We need the lip behind the suction mouth of a robot vacuum cleaner. It stops dirt from passing under and steers it in from both sides. Datum: body centre and belly face; y runs rearward. The floor is 9 mm below the belly.

The mouth is 59 mm wide, from y −28 to −11.5. A rigid strip, 2 mm thick and flush with the belly, clamps the lip into a recess 2.8 mm deep. The strip's front edge runs at y −10.2 out to x ±29.5, then slants to (±52, −25.1). The recess leaves 1.5 mm ahead of that edge. Five spigots of 4.6 mm on the strip reach the recess floor at (0, −6.4), (±29.3, −6.6) and (±53.6, −20.3).

Outboard of x ±29, rotating bristles pass beneath, so stay 2.5 mm off the floor there. Door strips 5 mm high will strike it. Yearly need: 200,000.

The lip must bend over a 5 mm strip and spring back, so it is moulded in TPE as one piece: a flat foot and an upright blade.

The foot is 0.8 mm thick, which fills the space between strip and recess floor. Holes of 4.8 mm clear the spigots, so the screws' force goes through the rigid strip and doesn't squeeze the soft foot.

The blade follows the strip's front edge. It is 1.3 mm thick at the root and tapers by 1.5° a side to about 0.8 mm, which lets it leave the mould and makes the edge the softest part. In the middle it reaches 8.4 mm below the belly, 0.6 mm off the floor, so it skims without dragging. Its two slanting wings funnel dirt to the mouth. They stop 3 mm off the floor, to let the bristles through.

The model, in CadQuery:

```python
"""Inlet lip, drawn upside down: z rises toward the floor, and the belly face is at z = 68."""

import math

import cadquery as cq

SIDES = (1, -1)
INLET_X = 29.5
STRIP_Z, LIP_FOOT, LIP_Z, BLADE_Z, LIP_T = 66, 0.8, 74, 76.4, 1.3  # the lip's middle skims the floor, which is at 77
STRIP_SPIGOT = 4.6
STRIP_REAR, STRIP_FRONT, WING_X, WING_Y, WING_TIP = -1.8, -10.2, 52, -25.1, (62.3, -22.2, 2.9)
STRIP_SCREWS = [(0, -6.4), *((s * x, y) for x, y in ((29.3, -6.6), (53.6, -20.3)) for s in SIDES)]
DRAFT, BRUSH_DRAFT = 1.5, 3


def both(points):
    """The right half of an outline, completed by its mirror image."""
    return [*points, *((-x, y) for x, y in reversed(points))]


def strip_outline(front=0.0):
    """The inlet strip with its wings; front widens it by the lip."""
    x, y, r = WING_TIP
    corners = [(INLET_X, STRIP_REAR), (x + 0.45 * r, y + 0.89 * r), (x + r, y), (x + 0.7 * r, WING_Y + 0.8), (x, WING_Y), (WING_X - 1.8 * front, WING_Y), (INLET_X - 0.3 * front, STRIP_FRONT - front)]
    return both(corners)


# foot, clamped under the strip
foot = (
    cq.Workplane("XY", origin=(0, 0, STRIP_Z - LIP_FOOT))
    .polyline(strip_outline(LIP_T))
    .close()
    .extrude(LIP_FOOT)
)

# blade: a drafted block, hollowed from the front to leave a thin wall
height = BLADE_Z - STRIP_Z
wing_x, inlet_x, inlet_y = WING_X - 1.8 * LIP_T, INLET_X - 0.3 * LIP_T, STRIP_FRONT - LIP_T
hollow = (
    cq.Workplane("XY", origin=(0, 0, BLADE_Z))
    .polyline(both([(2 * wing_x - inlet_x, 2 * WING_Y - inlet_y), (inlet_x, inlet_y)]))  # runs on past the wing ends
    .close()
    .offset2D(height * math.tan(math.radians(DRAFT)), "intersection")
    .extrude(-height, taper=DRAFT)
)
blade = (
    cq.Workplane("XY", origin=(0, 0, STRIP_Z))
    .polyline(both([(WING_X, WING_Y), (INLET_X, STRIP_FRONT)]))
    .close()
    .extrude(height, taper=DRAFT)
    .cut(hollow)
)

# the brushes pass over the wings
brush_x, brush_top = INLET_X - 0.8, BLADE_Z + 1
brush = (
    cq.Workplane("XZ")
    .polyline([
        (brush_x, LIP_Z),
        (WING_X + 1, LIP_Z),
        (WING_X + 1, brush_top),
        (brush_x - (brush_top - LIP_Z) * math.tan(math.radians(BRUSH_DRAFT)), brush_top),
    ])
    .close()
    .extrude(1 - WING_Y)
)

screws = (
    cq.Workplane("XY", origin=(0, 0, STRIP_Z - 1))
    .pushPoints(STRIP_SCREWS)
    .circle((STRIP_SPIGOT + 0.2) / 2)
    .extrude(2)
)

result = foot.union(blade).cut(brush).cut(brush.mirror("YZ")).cut(screws)
```
